This piece joins a gear motor's shaft to the wheel of a small robot car. Distances in mm from the gearbox face.
- Shaft: plastic, 5.4 across, ends at 9; two flats 3.7 apart begin at 1.9. Its end has a 1.8 hole, 7 deep.
- A fixed plate lies on the gearbox face, 2 thick, with a 10.5 hole round the shaft.
- Wheel: its inner face is at 10.5. From there a hexagonal hole goes 11 deep, 6.8 across flats at the mouth and narrowing at half a degree a side.
- A 2.2 tapping screw runs down the axis from the wheel into the shaft and clamps everything together.
- Torque 0.08 N m; 25 N across the wheel when standing.
- The wheel must pull off by hand once the screw is out. Moulds open straight. 80,000 a year.

The wheel's face is 1.5 mm beyond the shaft's end, so the piece needs a socket on one side and a hexagon on the other, with a shoulder between them for the wheel to clamp against. It is moulded in ABS and parted at that shoulder, and both ends taper away from it.

The body is 9 mm across at the shoulder and 8.8 mm at the mouth, 0.8 mm clear of the plate's hole all round, with walls of at least 1.6 mm behind the socket's lead-in. The socket is 8.5 mm deep, so its floor meets the shaft's end while its mouth stays 0.5 mm off the gearbox. The first 1.6 mm is round, to pass over the shaft where the flats stop. Beyond it the flats close to 3.72 mm, a push fit at the tip.

The hexagon is 6.7 mm across flats and 10.5 mm long. It tapers with its hole and keeps 0.1 mm of play, so the wheel slides off.

CAD program (build123d, mm):

```python
"""Coupling. The shoulder lies on z = 0; the socket below takes the TT shaft, the hexagon above enters the hub."""

import math
from build123d import *

BORE_DRAFT = 0.5  # degrees, on all walls, inside and out
LEAD_IN = 0.3
TAPPER_CLEAR = 2.4
SHAFT_D = 5.4
SHAFT_FLATS = 3.7
COUPLING_D, COUPLING_L, COUPLING_SOCKET_L, COUPLING_DEPTH = 9, 20.5, 10, 8.5
COUPLING_ROUND = 1.6  # its mouth passes over the round of the shaft
PUSH_PLAY = 0.02  # the socket narrows to a push fit on the shaft's tip
HEX_AF = 6.7


def tan(degrees):
    return math.tan(math.radians(degrees))


def peg(d, z0, z1, at=(0, 0), draft=BORE_DRAFT):
    """A round boss or core pin, d across at z0, that narrows toward z1."""
    return Solid.make_cone(d / 2, d / 2 - abs(z1 - z0) * tan(draft), abs(z1 - z0), Plane((*at, z0), z_dir=(0, 0, z1 - z0)))


def mouth(d, z, way, at=(0, 0)):
    """The lead-in of a hole that enters the face at z and runs up (way 1) or down (way -1)."""
    return peg(d + 2 * LEAD_IN, z, z + way * 1.5 * LEAD_IN, at, 45)


def hexagon(af):
    with BuildSketch() as outline:
        RegularPolygon(af / 2, 6, major_radius=False)
    return outline.sketch


def coupling_socket():
    """The TT shaft's shape with its play: a round mouth, then the two flats."""
    z0, z1 = -COUPLING_SOCKET_L, COUPLING_DEPTH - COUPLING_SOCKET_L
    bore, flat = SHAFT_D + PUSH_PLAY + 2 * COUPLING_DEPTH * tan(BORE_DRAFT), (SHAFT_FLATS + PUSH_PLAY) / 2
    with BuildPart() as socket:
        add([peg(bore, z0, z1), mouth(bore, z0, 1)])
        with BuildSketch(Plane.YZ):
            for side in (-1, 1):
                Polygon((side * (flat + (COUPLING_DEPTH - COUPLING_ROUND) * tan(BORE_DRAFT)), z0 + COUPLING_ROUND), (side * bore, z0 + COUPLING_ROUND),
                        (side * bore, z1), (side * flat, z1), align=None)
        extrude(amount=bore, both=True, mode=Mode.SUBTRACT)
    return socket.part


with BuildPart() as coupling:
    add(peg(COUPLING_D, 0, -COUPLING_SOCKET_L))
    with BuildSketch():
        add(hexagon(HEX_AF))
    extrude(amount=COUPLING_L - COUPLING_SOCKET_L, taper=BORE_DRAFT)
    chamfer(coupling.edges().group_by(Axis.Z)[-1], LEAD_IN)
    add(coupling_socket(), mode=Mode.SUBTRACT)
    add(peg(TAPPER_CLEAR + 0.25, COUPLING_L - COUPLING_SOCKET_L, COUPLING_DEPTH - COUPLING_SOCKET_L), mode=Mode.SUBTRACT)

result = coupling.part
```
